- Joins a moulded cup fork to a robot's standard tool face, so the fork can come off for washing and go back the same way round.
- Datum: the tool face, z toward the fork.
- Robot side, to ISO 9409-1-50-4-M6: a recess 31.5 mm across and 5 mm deep, four M6 threads 10 mm deep on a 50 mm circle, and a 6 mm dowel at 0° standing 5 mm proud. The face is 63 mm across; from 6 mm behind it, the flange is 78 mm across.
- Fork side: a round socket of 70.8 mm, 10.5 mm deep, its mouth at z = 5. Four M3 countersunk screws come in radially at z = 10, every 90°. A rib 4.7 mm wide in the socket's wall, at 200°, keys the fork.
- A blocked fork can pass 36 N m.
- Splashes of coffee and milk.
- 1,000 a year.

This is a short round coupling with a pilot at each end, so it is turned from 6061-T6 bar, drilled and then anodised against the splashes.

Toward the robot, a 31.46 mm pilot reaches 4 mm into the 5 mm recess, and so can't bottom before the faces meet. The floor is 4 mm thick. An M6 × 12 screw then has 8 mm of thread in the flange.

Toward the fork stands a 70.5 mm spigot, 10 mm high. Its inside is 61 mm, because the M6 heads reach out to 60. That leaves a wall of 4.75 mm, enough for the four radial M3 threads. If all 36 N m went through those screws, each would carry 36 / (4 × 0.035) = 257 N in shear.

A 5 mm notch in the spigot at 200° takes the fork's rib. As there is only one, the fork goes on one way only, and at that angle it stays clear of the screws. A 26 mm bore saves weight.

The part in build123d (millimetres):

```python
"""Tool adapter."""

from dataclasses import dataclass
from build123d import *

FIT = 0.04  # play of the pilot in the robot's recess, taken off the pilot's diameter
EDGE = 0.4  # lead-in chamfer
PITCH = {2: 0.4, 2.5: 0.45, 3: 0.5, 4: 0.7, 5: 0.8, 6: 1, 8: 1}  # M8 is the fine thread of panel fittings
TAP_DRILL = {2: 1.6, 2.5: 2.05, 3: 2.5, 4: 3.3, 5: 4.2, 6: 5, 8: 7}
CLEARANCE = {2: 2.4, 2.5: 2.9, 3: 3.4, 4: 4.5, 5: 5.5, 6: 6.6, 8: 9}
FLANGE_D = 78
ISO_PCD = 50
ISO_SCREW = 6
ISO_PIN = 6
ISO_RECESS_D = 31.5
ISO_RECESS_H = 5
ADAPTER_T = 5
FORK_SPIGOT_D, FORK_SPIGOT_H, ADAPTER_FLOOR = 70.5, 10, 4
FORK_KEY_D = 5
FORK_KEY_ANGLE = 200
QUARTERS = (0, 90, 180, 270)
DIAGONALS = (45, 135, 225, 315)


@dataclass(frozen=True)
class Holes:
    """Like holes; each goes down -z from its place. kind: drill, flat (flat-bottomed), mill (a plunged end mill), ream or tap."""

    name: str
    places: list
    d: float
    depth: float
    kind: str = "drill"
    through: bool = False
    above: float = 0  # how far over its place the metal may begin
    sink: float = 0  # diameter of a countersink at its place

    drill_d = property(lambda h: TAP_DRILL[h.d] if h.kind == "tap" else round(h.d - 0.2, 1) if h.kind == "ream" else h.d)
    run_out = property(lambda h: 0 if h.through else 3 * PITCH[h.d] if h.kind == "tap" else 1 if h.kind == "ream" else 0)


def on_circle(pcd, angles, z=0, at=Pos(), flip=False):
    """Places on a pitch circle that look along +z, or -z if flipped."""
    return [at * Rot(0, 0, a) * Pos(pcd / 2, 0, z) * Rot(180 * flip, 0, 0) for a in angles]


def on_rim(r, angles, z, at=Pos()):
    """Places round a rim that look outward."""
    return [at * Rot(0, 0, a) * Pos(r, 0, z) * Rot(0, 90, 0) for a in angles]


def half_section(points):
    """The sketch of a turned shape from (radius, z) corners."""
    with BuildSketch(Plane.XZ) as sketch:
        with BuildLine():
            Polyline(*points, close=True)
        make_face()
    return sketch.sketch


def turned(points, at=Pos()):
    """A solid of revolution, to add or to cut with."""
    return Solid.revolve(half_section(points).face(), 360, Axis.Z).moved(at)


def chamfered(points, size=EDGE):
    """Corners, listed anticlockwise, with a chamfer on each square outside edge."""
    corners, out = [Vector(p) for p in points], []
    for k, here in enumerate(corners):
        before, after = corners[k - 1] - here, corners[(k + 1) % len(corners)] - here
        if here.X > 0 and after.normalized().cross(before.normalized()).Z > 0.99 and min(before.length, after.length) > 2 * size:
            out += [here + before.normalized() * size, here + after.normalized() * size]
        else:
            out.append(here)
    return [(p.X, p.Y) for p in out]


def drill(*patterns):
    """Cuts hole patterns in the part that is being built."""
    for h in patterns:
        r, pilot, end = h.d / 2, h.drill_d / 2, h.depth + h.run_out
        mouth = [(h.sink / 2 + h.above, h.above), (r, r - h.sink / 2)] if h.sink else [(r, h.above)]
        points = [(0, h.above), *mouth, (r, -h.depth)]
        if h.run_out:
            points += [(pilot, -h.depth), (pilot, -end)]
        points.append((0, -end if h.through or h.kind in ("flat", "mill") else -end - 0.6 * pilot))
        tool = turned(points)
        add([tool.moved(at) for at in h.places], mode=Mode.SUBTRACT)


def tool_adapter_profile():
    """Its back to ISO 9409-1-50-4-M6."""
    pilot, spigot, r, top = (ISO_RECESS_D - FIT) / 2, FORK_SPIGOT_D / 2, FLANGE_D / 2, ADAPTER_T + FORK_SPIGOT_H
    return chamfered([(13, 1 - ISO_RECESS_H), (pilot, 1 - ISO_RECESS_H), (pilot, 0), (r, 0), (r, ADAPTER_T), (spigot, ADAPTER_T), (spigot, top),
                      (spigot - 4.75, top), (spigot - 4.75, ADAPTER_FLOOR), (13, ADAPTER_FLOOR)])


def tool_adapter_holes():
    return [Holes("tool screws", on_circle(ISO_PCD, DIAGONALS, ADAPTER_FLOOR), CLEARANCE[ISO_SCREW], ADAPTER_FLOOR, through=True),
            Holes("dowel hole", on_circle(ISO_PCD, [0], ADAPTER_FLOOR), ISO_PIN + 0.2, ADAPTER_FLOOR, through=True),
            Holes("key notch", on_circle(FORK_SPIGOT_D, [FORK_KEY_ANGLE], ADAPTER_T + FORK_SPIGOT_H), FORK_KEY_D, FORK_SPIGOT_H, "mill"),
            Holes("fork screws", on_rim(FORK_SPIGOT_D / 2, QUARTERS, ADAPTER_T + FORK_SPIGOT_H / 2), 3, 5.2, "tap", True)]


with BuildPart() as adapter:
    revolve(half_section(tool_adapter_profile()), Axis.Z)
    drill(*tool_adapter_holes())

result = adapter.part
```
